Inside the lower link of a wafer robot's arm, this part stands still on the column while the link turns round it, and an 8 mm AT3 belt from it must turn a 36-tooth elbow pulley, 133 mm away, twice as far backward without play. It sits on the column's end face, the datum, in a 47 mm bore that rises 2.5 mm; the face has four M3 threads at radius 19.6 and a 3 mm dowel between two of them, at 45°. A 30 mm hub turns inside it, the link's floor turns round it with a 49 mm opening from 3 to 7 mm up, the belt's middle runs 17.25 mm up, and a hose fitting sweeps past 23.9 mm up. The belt pulls with 110 N in use and 255 N in a crash; 200 a year.

Turning 36 teeth twice as far takes 72, with tips at 34.2 mm radius. Zero-gap grooves leave the belt no play. The part is turned from toothed aluminium bar, and the mill's jaws clock it by a groove, so the dowel hole has a known place to the teeth.

The link's floor lies between column and belt. So a 13 mm neck, 47 mm across, passes through its opening with 1 mm of room and centres itself in the column's bore. The toothed rim above is 8.5 mm high and ends 21.5 mm up, under the fitting. A 30.8 mm bore clears the hub by 0.4 mm.

In a crash the torque is 255 N × 34.4 mm = 8.8 N m, or 450 N at the screws' radius. The 3 mm dowel alone would bear that at 63 MPa in shear. The M3 heads are sunk 7.5 mm and leave 14 mm of metal under them.

CAD program (CadQuery, mm):

```python
"""Shoulder pulley."""

import math
import cadquery as cq

SLIP = 0.03
LEAD = 0.4
CLEAR = {2: 2.4, 2.5: 2.9, 3: 3.4, 4: 4.5, 6: 6.6}  # ISO 273 medium
COUNTERBORE = {2: 4.2, 2.5: 5, 3: 6, 4: 8, 6: 14}
AT3 = {"pitch": 3, "cord": 0.2, "tooth": 1.1, "tip": 1.4, "root": 2.35}
TOOTH_LEAD = 0.8
LOWER_FACE = 8.5
SHOULDER_TEETH = 72
HUB_Z = 365
HUB_R = 15
SHOULDER_R = 23.5
SHOULDER_SCREW_R = 19.6
SLEEVE_Z = 378


def polar(r, angle):
    return r * math.cos(math.radians(angle)), r * math.sin(math.radians(angle))


def circle_of(r, count, start=0):
    return [polar(r, start + 360 * k / count) for k in range(count)]


def reamed(d, length):
    """Blind reamed hole, upwards from the origin, with its drill point."""
    drill_d = round(d - 0.2, 1)
    depth = length + 0.8
    return (
        cq.Workplane("XZ")
        .polyline([(0, -0.02), (d / 2, -0.02), (d / 2, length), (drill_d / 2, length), (drill_d / 2, depth), (0, depth + 0.3 * drill_d)])
        .close()
        .revolve(360, (0, 0), (0, 1))
    )


def pitch_r(belt, teeth):
    return teeth * belt["pitch"] / (2 * math.pi)


def tip_r(belt, teeth):
    return round(pitch_r(belt, teeth) - belt["cord"], 2)


def groove(belt, teeth, turn=0, over=0):
    """Corners of a zero-gap groove: the belt's tooth, bent round the pulley, bears on both flanks and on the floor."""
    tip = tip_r(belt, teeth)
    floor = tip - belt["tooth"]
    mouth = belt["root"] + (belt["root"] - belt["tip"]) * over / belt["tooth"]
    corners = ((-mouth, tip + over), (-belt["tip"], floor), (belt["tip"], floor), (mouth, tip + over))
    return [polar(r, turn + math.degrees(width / 2 / pitch_r(belt, teeth))) for width, r in corners]


def grooves(belt, teeth, height, z=0):
    gaps = cq.Workplane("XY", origin=(0, 0, z))
    for k in range(teeth):
        gaps = gaps.polyline(groove(belt, teeth, 360 * k / teeth, over=0.2)).close()
    return gaps.extrude(height)


SHOULDER_SCREWS = circle_of(SHOULDER_SCREW_R, 4)
SHOULDER_DOWEL = polar(SHOULDER_SCREW_R, 45)
SHOULDER_NECK = SLEEVE_Z - HUB_Z
SHOULDER_H = SHOULDER_NECK + LOWER_FACE
BORE_R = HUB_R + 0.4
NECK_R = SHOULDER_R - SLIP / 2
TIP_R = tip_r(AT3, SHOULDER_TEETH)
SHOULDER_PROFILE = [
    (BORE_R, 0),
    (NECK_R - LEAD, 0),
    (NECK_R, LEAD),
    (NECK_R, SHOULDER_NECK),
    (TIP_R, SHOULDER_NECK),
    (TIP_R, SHOULDER_H - TOOTH_LEAD),
    (TIP_R - TOOTH_LEAD, SHOULDER_H),
    (BORE_R + 0.3, SHOULDER_H),
    (BORE_R, SHOULDER_H - 0.3),
]

pulley = cq.Workplane("XZ").polyline(SHOULDER_PROFILE).close().revolve(360, (0, 0), (0, 1))
pulley = pulley.cut(grooves(AT3, SHOULDER_TEETH, LOWER_FACE, SHOULDER_NECK))
pulley = (
    pulley.copyWorkplane(cq.Workplane("XY", origin=(0, 0, SHOULDER_H)))
    .pushPoints(SHOULDER_SCREWS)
    .cboreHole(CLEAR[3], COUNTERBORE[3], 7.5)
)
pulley = pulley.cut(reamed(3, 4.5).translate((*SHOULDER_DOWEL, 0)))

result = pulley
```
